- Two of these, joined face to face for good, make one free-running mower wheel.
- Datum: the joint plane and the wheel's axis, in mm.
- Bearing: 22 outside, 7 wide, outer face at 23 from the joint; it must stay tight in wet and dry.
- Axle: 8 in diameter, through the middle.
- Fork: cheeks 24 from the joint; above the wheel its nearest point is 44.8 from the axis.
- The axis runs 43 above the ground.
- Load on the whole wheel: 149 N at worst.
- It swivels on the spot on soft turf and shouldn't cut it.
- Both halves should come from one tool.
- 240,000 a year.

Acetal takes up very little water, so a bearing seat keeps its size; nylon would swell and let the bearing go. The seat is bored after moulding to 21.92 mm, 0.08 under the bearing, with a shoulder behind it and about 3 mm of wall around it.

A solid half wheel would shrink unevenly. This one is a 3 mm shell with a hub tube and six thin ribs that carry the load from tread to bearing. The tread is 43 mm in radius at the joint and rounds off toward the side, so the wheel turns on turf without an edge digging in.

A peg and a socket sit opposite each other at 11 mm radius. When one half is turned over, they meet, so one cavity makes both. The 36 tread notches are offset by 2.5 degrees and come out staggered between the halves. The faces are welded with a hot plate that has a hole for the peg. The weld takes 0.5 mm off each half, so both rings of the face, at the hub and at the tread, stand 0.5 mm proud of the joint plane; flush faces would leave the bearing's outer face at 22.5 mm from the joint, not 23. The peg reaches 1.8 mm past the joint plane and the socket is 2.2 mm deep from it, so the peg doesn't touch bottom when the weld closes. The bead that the weld squeezes out on the tread is trimmed flush, since the fork is only 1.8 mm away.

The model, in FreeCAD:

```python
"""Caster shell."""

import math
import FreeCAD as App
import Part
from FreeCAD import Vector

WALL = 3
SLIGHT = 0.7  # draft on ribs
CASTER_R = 43
CASTER_W = 46


def tan(degrees):
    return math.tan(math.radians(degrees))


def oblong(w, length, r=0, x=0):
    return [(x + i * w / 2, j * length / 2, r) for i, j in ((-1, -1), (1, -1), (1, 1), (-1, 1))]


def outline(corners, z=0):
    """A closed wire of lines and arcs through corners (x, y, radius)."""
    points, runs = [Vector(c[0], c[1], z) for c in corners], []
    for k, p in enumerate(points):
        a, b = (p - points[k - 1]).normalize(), (points[(k + 1) % len(points)] - p).normalize()
        turn, r = a.getAngle(b), corners[k][2]
        reach, rise = r * math.tan(turn / 2), r / math.cos(turn / 2) - r
        runs.append((p - a * reach, p + (b - a).normalize() * rise, p + b * reach) if r else (p,))
    edges = []
    for run, ahead in zip(runs, runs[1:] + runs[:1]):
        if len(run) > 1:
            edges.append(Part.Arc(*run).toShape())
        if (run[-1] - ahead[0]).Length > 1e-6:
            edges.append(Part.LineSegment(run[-1], ahead[0]).toShape())
    return Part.Wire(edges)


def drafted(w, length, r, x, z0, z1, draft):
    """An oblong extruded from z0 to z1, narrowing toward z1. It has its size at z0."""
    inset = abs(z1 - z0) * tan(draft)
    root = outline(oblong(w, length, r, x), z0)
    tip = outline(oblong(w - 2 * inset, length - 2 * inset, r - inset if r else 0, x), z1)
    return Part.makeLoft([root, tip], True, True)


def turned(profile, x=0, y=0):
    """A profile (r, z), with a radius at a corner where wanted, revolved about Z."""
    face = Part.Face(outline([(*p, 0)[:3] for p in profile]))
    face.rotate(Vector(0, 0, 0), Vector(1, 0, 0), 90)
    return face.revolve(Vector(0, 0, 0), Vector(0, 0, 1), 360).translated(Vector(x, y, 0))


def around(shape, count, first=0):
    return [shape.rotated(Vector(0, 0, 0), Vector(0, 0, 1), first + 360 * k / count) for k in range(count)]


CASTER_SEAT = (21.92, 7)  # 608 bearing
WELD = 0.5  # stock that melts off each half


def shell_moulding():
    side = CASTER_W / 2
    # half a wheel; z = 0 is the joint once it is welded
    shell = turned([(9.5, -WELD), (12.6, -WELD), (13.9, side - 9.5), (14, side - WALL), (CASTER_R - 8.2, side - WALL, 6), (CASTER_R - 3.6, 10, 35), (CASTER_R - WALL, -WELD), (CASTER_R, -WELD),
                    (CASTER_R - 0.6, 11, 38), (CASTER_R - 6.2, side, 9), (11.4, side), (10.7, side - 0.7), (10.6, side - 7), (9.8, side - 7)])
    room = turned([(11.5, 0), (CASTER_R - 1.5, 0), (CASTER_R - 2, 11), (CASTER_R - 8, side - 1.5), (12.5, side - 1.5)])
    rib = drafted(CASTER_R - 12, 1.9, 0, (CASTER_R + 12) / 2, side, 2, SLIGHT)
    ribs = [r.common(room) for r in around(rib, 6)]
    # peg and socket locate the other half
    peg = turned([(0, 1), (0.75, 1), (0.75, -1.4), (0.5, -1.8), (0, -1.8)], 11, 0)
    socket = turned([(0, -WELD - 0.1), (1, -WELD - 0.1), (0.8, -WELD + 0.1), (0.8, 2.2), (0, 2.2)], -11, 0)
    tread = around(drafted(4, 2.6, 0.8, CASTER_R + 0.7, side - 6, 1.2, 1), 36, 2.5)
    shell = shell.fuse(ribs + [peg]).removeSplitter()
    return shell.cut([socket] + tread)


seat = Part.makeCylinder(CASTER_SEAT[0] / 2, CASTER_SEAT[1], Vector(0, 0, CASTER_W / 2 - CASTER_SEAT[1]))

result = shell_moulding().cut(seat).removeSplitter()
Part.show(result)
```
